Inside a robot's iron base, a 14 mm cable bundle must be held at a point that no screwdriver reaches. The holder is therefore put in from behind with its clip already on it. It bears on an upright machined face with two M5 threads, level with each other and 13 mm apart. The clip's M6 screw goes in from below, midway between them sideways, 82 mm ahead of the face and with its seat 36 mm below the threads. The casting overhead ends 18 mm above that seat, and from 44 to about 62 mm ahead of the face only 12 mm above it, with at least 26 mm free to each side. The bundle pulls lightly at every swing; a fitter may lean on the clip with 100 N. The place is dry but may see condensation. 1,500 a year.

The clip's point lies forward of and below the threads, which calls for an L. Rolled angle of 100 × 50 × 6 mm already has that shape, so a 26 mm slice needs only sawing, drilling and tapping, with no bending or welding.

The short leg stands against the machined face, with two 5.5 mm holes for the M5 screws. The long leg passes forward under the casting; at 6 mm thick it keeps 6 mm of air below the lowest part. A fitter's 100 N bends it by 100 × 82 / 156 = 53 MPa at the corner, far below the 235 MPa of S235. The same 6 mm gives the clip's M6 thread a full diameter of engagement, so no nut is needed where nobody could hold one. Zinc plating keeps rust off.

The part in FreeCAD (millimetres):

```python
"""Cable bracket. It carries the cable bundle's clip, and goes in and out from behind.

x runs forward from the back of the short leg, 6 mm behind the machined face; y runs up from the clip's seat, and z sideways.
"""

import FreeCAD as App
import Part
from FreeCAD import Vector

CLEAR = {3: 3.4, 4: 4.5, 5: 5.5, 6: 6.6, 8: 9, 10: 11}

BASE_CLIP_AT = (-122, 19)
BULKHEAD = -204
LONG, HIGH, WALL, WIDE = 100, 50, 6, 26
SCREWS = [(-6.5, 36), (6.5, 36)]  # z, y
BRACKET_THREAD = (BASE_CLIP_AT[0] - BULKHEAD + WALL, 0)  # x, z
THREAD = 6

corners = [(0, 0), (LONG, 0), (LONG, WALL), (WALL, WALL), (WALL, HIGH), (0, HIGH)]
points = [Vector(x, y, -WIDE / 2) for x, y in corners]
profile = Part.Face(Part.makePolygon(points + points[:1]))
bracket = profile.extrude(Vector(0, 0, WIDE))

# screw holes
holes = [
    Part.makeCylinder(CLEAR[5] / 2, WALL + 2, Vector(-1, y, z), Vector(1, 0, 0))
    for z, y in SCREWS
]

# clip thread
x, z = BRACKET_THREAD
holes.append(Part.makeCylinder(THREAD / 2, WALL + 2, Vector(x, -1, z), Vector(0, 1, 0)))

result = bracket.cut(holes)
Part.show(result)
```
